Design the corner joint between a side beam and the front cover of a sweep frame. The beam is a folded channel, 350 mm high, 8 mm thick, 10 mm inside bend radius, with flanges that point inward. The cover is an 8 mm plate across the beams' ends. It ties both beams together and takes the sweep drive's torque, up to 130 Nm about a cross shaft.

Heights are from the beam's underside. The cover has 11 mm holes at 40, 80 and 290 mm, in two rows 15 and 45 mm inside the web's inner face. The web has 9 mm holes at 60, 175 and 310 mm, 15 mm behind the cover. The cover must come off from the front for service, with nothing to hold behind it. Left and right use the same piece.

Nothing can be held behind the cover, so the joint has to carry threads for both neighbours. That makes it a solid bar in the corner: 60 x 30 mm flat bar in S235, sawn to 310 mm.

The length follows from the beam. Between its bend radii the web is flat from 18 to 332 mm; the block runs from 20 to 330 and so lies flat on it.

The 30 mm depth puts the web's screws in the middle of the side face, in three blind M8 threads 16 mm deep. The 60 mm width takes both rows of the cover's screws, 15 mm from either edge, in six M10 threads that go right through. No M8 hole meets an M10 one, as they are at least 20 mm apart in height. The screw pattern is 250 mm tall, so the drive's torque loads the screws lightly. The block is zinc plated, which also keeps the threads free of paint.

CAD program (build123d, mm):

```python
"""End block. Heights count from the floor: the beam's underside is at z = 3665. The +X face lies on the web."""

from build123d import *

def grid(us, vs):
    return [(u, v) for u in us for v in vs]


def both(half, about=0):
    return (about - half, about + half)


PITCH = {5: 0.8, 6: 1, 8: 1.25, 10: 1.5, 12: 1.75, 16: 2, 20: 2.5, 24: 3}
POST_X = 660
POST_T = 8
WEB_IN = POST_X - POST_T
END_BLOCK, END_BLOCK_Z, END_BOLTS, END_SCREWS = (60, 30), (3685, 3995), grid((607, 637), (3705, 3745, 3955)), (3725, 3840, 3975)
WAYS = {"+X": (1, 0, 0), "-X": (-1, 0, 0), "+Y": (0, 1, 0), "-Y": (0, -1, 0), "+Z": (0, 0, 1), "-Z": (0, 0, -1)}


def rect(us, vs, r=0):
    with BuildSketch() as sketch:
        with Locations((sum(us) / 2, sum(vs) / 2)):
            Rectangle(abs(us[1] - us[0]), abs(vs[1] - vs[0]))
        if r:
            fillet(sketch.vertices(), r)
    return sketch.sketch


def square(w, h, r=0):
    return rect(both(w / 2), both(h / 2), r)


def discs(d, points=((0, 0),)):
    with BuildSketch() as sketch:
        with Locations(*points):
            Circle(d / 2)
    return sketch.sketch


def outline(points, r=0):
    with BuildSketch() as sketch:
        with BuildLine():
            Polyline(*points, close=True)
        make_face()
        if r:
            fillet(sketch.vertices(), r)
    return sketch.sketch


def across(axis, level):
    return {"X": Plane.YZ.offset(level), "Y": Plane.XZ.offset(-level), "Z": Plane.XY.offset(level)}[axis]


def spot(axis, level, point):
    return across(axis, level).from_local_coords(point)


def prism(axis, span, sketch, mode=Mode.ADD):
    extrude(across(axis, min(span)) * sketch, amount=abs(span[1] - span[0]), dir=WAYS["+" + axis], mode=mode)


def pocket(axis, span, sketch):
    prism(axis, span, sketch, Mode.SUBTRACT)


def holes(axis, span, d, points=((0, 0),)):
    pocket(axis, span, discs(d, points))


def lathe(profile, at=Plane.XY, mode=Mode.ADD):
    """Revolves the points (radius, height) about the plane's normal."""
    revolve(at.location * Rot(90, 0, 0) * outline(profile), Axis(at.origin, at.z_dir), mode=mode)


def tapped(way, level, d, depth, points=((0, 0),)):
    """Blind threads in the face that looks that way, drilled three pitches deeper."""
    core, floor = (d - PITCH[d]) / 2, depth + 3 * PITCH[d]
    for point in points:
        lathe([(0, 0), (d / 2, 0), (d / 2, -depth), (core, -depth), (core, -floor), (0, -floor - 0.6 * core)], Plane(spot(way[1], level, point), z_dir=WAYS[way]), Mode.SUBTRACT)


with BuildPart() as part:
    prism("Z", END_BLOCK_Z, square(*END_BLOCK))
    holes("Y", both(END_BLOCK[1] / 2), 10, [(x - WEB_IN + END_BLOCK[0] / 2, z) for x, z in END_BOLTS])
    tapped("+X", END_BLOCK[0] / 2, 8, 16, grid((0,), END_SCREWS))

result = part.part
```
